We need the ceiling of a refrigerator's inner lining. Take the middle of its front edge as datum, with y to the back.

The front edge butts against the rear face of the lining's front sheet. The side and back walls are one bent sheet, 978 mm wide outside, whose back face is at y = 577.4. Its two rear corners have an outside radius of 16.6 mm. The walls end level, and the ceiling closes them.

A 4 kg air cooler hangs below on four M5 screws at x = ±180 and y = 138.4 and 338.4. The screws go up into tapped plates that lie on top of the ceiling. Above that is 60 mm of poured foam, which bonds to it; the lining is shored during the pour.

The underside is cold, often wet, and wiped with kitchen cleaners. Build rate is 80 a year.

Wet, cold and near food, the ceiling is stainless 304, passivated after welding.

It is one flat sheet, 0.6 mm thick. It lies on top of the walls and ends flush with their outer faces, including the 16.6 mm rear corners. The weld then runs along an open outside edge, where the torch reaches easily, and no flange has to be folded round a curve.

The sheet does not carry the cooler alone. Four kilograms make about 10 N a screw, and each screw clamps the sheet against a tapped plate that the foam holds from above. The four holes are 5.5 mm, which gives the M5 screws 0.5 mm of play for finding the plates' threads.

Outline and holes are laser cut together, with no other work before welding.

CAD program (CadQuery, mm):

```python
"""Liner roof. y counts from the refrigerator's front; the middle of the roof's front edge, the brief's datum, is at y = 61.6."""

import cadquery as cq

WIDTH = 1100
DEPTH = 700
SKIN = 1
FOAM, LINER_T, COVE = 60, 0.6, 16
LINER_W, LINER_D = WIDTH - 2 * (SKIN + FOAM), DEPTH - 2 * (SKIN + FOAM)
LINER_Y = SKIN + FOAM
COOLER_W = 340
COOLER_Y = 300
COOLER_FLANGE = 20
COOLER_PITCH = 200
CLEAR = {4: 4.5, 5: 5.5, 6: 6.6, 8: 9}

result = (
    cq.Workplane("XY", origin=(0, LINER_Y + LINER_T, 0))
    .box(LINER_W, LINER_D - LINER_T, LINER_T, centered=(True, False, False))
    .edges("|Z and >Y")
    .fillet(COVE + LINER_T)
    .faces(">Z")
    .workplane(origin=(0, COOLER_Y, 0))
    .rarray(COOLER_W + COOLER_FLANGE, COOLER_PITCH, 2, 2)
    .hole(CLEAR[5])
)
```
